At the back of a servo motor, a cover keeps dust and oil mist off the resolver and lets its lead out. It seats on a flat face, from which all distances run rearward, over a pilot 51.9 mm across and 1 mm high; a 1.5 mm O-ring lies in that face on a 54.5 mm mean diameter. Four M3 screws hold it at 32 mm radius, 31° clockwise of the flats' middles of a 62 mm square body, seen from the rear; 31° the other way, at the same radius, four screw heads 5.5 mm across stand 3 mm high on the face, and the cover must clear them. Inside, screw heads reach 25.5 mm radius up to 4 mm back, and the resolver's central bolt ends 20.6 mm back. On one side a lead exit, 20 mm long and 25 mm wide, needs a flat 29 mm from the axis, centred 12.5 mm back, with two M3 screws 8 mm either side; the six cores pass a bush for a 5 mm hole at 14 mm. It carries no load but handling. Build 4,000 a year.

A thin closed cup with ears and a side pad suits die casting at 4,000 a year, in A380. The outside has 1.5° of draft and the inside 2°.

The cup is 24.5 mm deep with a 2.5 mm roof, which leaves 1.4 mm over the resolver's bolt. A 52 mm recess, 4.5 mm deep, is milled in the rim: it fits the pilot and clears the screw heads. A 0.3 mm chamfer at its mouth clears the fillet at the pilot's root, so that the rim seats flat on the O-ring's face.

Four ears, 3 mm thick, take the screws outside the seal. The side pad is cast 0.9 mm proud and milled flat at 29 mm, because a gasket seals on it. Its M3 threads pass through about 5 mm of metal, more than the cup's wall alone would give. The outside is painted black.

CAD program (build123d, mm):

```python
"""Rear cover."""

import math
from build123d import *

DRAFT_IN = 3
POCKET_R = 1.5
M3 = 3
M3_CLEAR = 3.4
HOUSING_AT, HOUSING_L = 12, 105.5
TIE_R = 32
TIE_ANGLE = 31
SHIELD_SPIGOT, SHIELD_T, COVER_PILOT_H = 5, 15.5, 1
SHIELD_AT = HOUSING_AT + HOUSING_L - SHIELD_SPIGOT
COVER_AT = SHIELD_AT + SHIELD_T
COVER_D, COVER_BORE, COVER_L, COVER_WALL, COVER_EDGE_R = 57.5, 52, 24.5, 2.5, 3.5
COVER_DRAFT = 1.5
COVER_LEAD_IN = 0.3  # clears the fillet at the root of the shield's pilot
EAR_W, EAR_T = 7, 3
PAD_X, PAD_W, PAD_STOCK = 29, 26, 0.9
PAD_HOLE, PAD_HOLE_AT = 5, 14
FEEDBACK_CAP = dict(length=20, base=25, top=18, high=11.2, screw=8, hole=6, up=4.9, bore=4, flange=9, lip=1.5, lead=4.3, hexagon=8, rib=2)
FEEDBACK_CAP_AT = COVER_AT + 12.5
MIN_Z = (Align.CENTER, Align.CENTER, Align.MIN)


def polar(radius, degrees):
    return radius * math.cos(math.radians(degrees)), radius * math.sin(math.radians(degrees))


def circle_of(radius, count, start=0):
    return [polar(radius, start + 360 * k / count) for k in range(count)]


COVER_SPOTS = circle_of(TIE_R, 4, -TIE_ANGLE)
COVER_RECESS = COVER_PILOT_H + M3 + 0.5  # also clears the screw heads inside
COVER_EXIT = FEEDBACK_CAP_AT - COVER_AT


def cover_outside():
    """The cover above its rim as it leaves the die, before it is hollowed."""
    with BuildPart() as casting:
        with BuildSketch():
            Circle(COVER_D / 2)
        extrude(amount=COVER_L, taper=COVER_DRAFT)
        fillet(casting.edges().group_by(Axis.Z)[-1], COVER_EDGE_R)
        with BuildSketch():  # pad for the feedback exit
            with Locations((PAD_X + PAD_STOCK, 0)):
                RectangleRounded(14, PAD_W + 0.6, 1, align=(Align.MAX, Align.CENTER))
        extrude(amount=COVER_L - 1.5, taper=COVER_DRAFT)
        with BuildSketch():  # ears
            with PolarLocations(TIE_R - 2, 4, -TIE_ANGLE):
                SlotCenterToCenter(4, EAR_W)
        extrude(amount=EAR_T, taper=DRAFT_IN)
    return casting.part


def cover_room():
    with BuildPart() as room:
        with BuildSketch():
            Circle(COVER_BORE / 2 - 0.3)
        extrude(amount=COVER_L - COVER_WALL, taper=2)
        fillet(room.edges().group_by(Axis.Z)[-1], POCKET_R)
    return room.part


with BuildPart() as cover:
    add(cover_outside())
    add(cover_room(), mode=Mode.SUBTRACT)
    Cylinder(COVER_BORE / 2, COVER_RECESS, align=MIN_Z, mode=Mode.SUBTRACT)
    Cone(COVER_BORE / 2 + COVER_LEAD_IN, COVER_BORE / 2, COVER_LEAD_IN, align=MIN_Z, mode=Mode.SUBTRACT)
    with Locations(*COVER_SPOTS):
        Cylinder(M3_CLEAR / 2, EAR_T, align=MIN_Z, mode=Mode.SUBTRACT)
    with BuildSketch(Plane.YZ.offset(PAD_X)):
        Rectangle(PAD_W + 0.8, 2 * COVER_L)
    extrude(amount=4, mode=Mode.SUBTRACT)
    with BuildSketch(Plane.YZ.offset(PAD_X)):
        with Locations((0, PAD_HOLE_AT)):
            Circle(PAD_HOLE / 2)
        with Locations((FEEDBACK_CAP["screw"], COVER_EXIT), (-FEEDBACK_CAP["screw"], COVER_EXIT)):
            Circle(M3 / 2)
    extrude(amount=-PAD_X / 2, mode=Mode.SUBTRACT)

result = cover.part
```
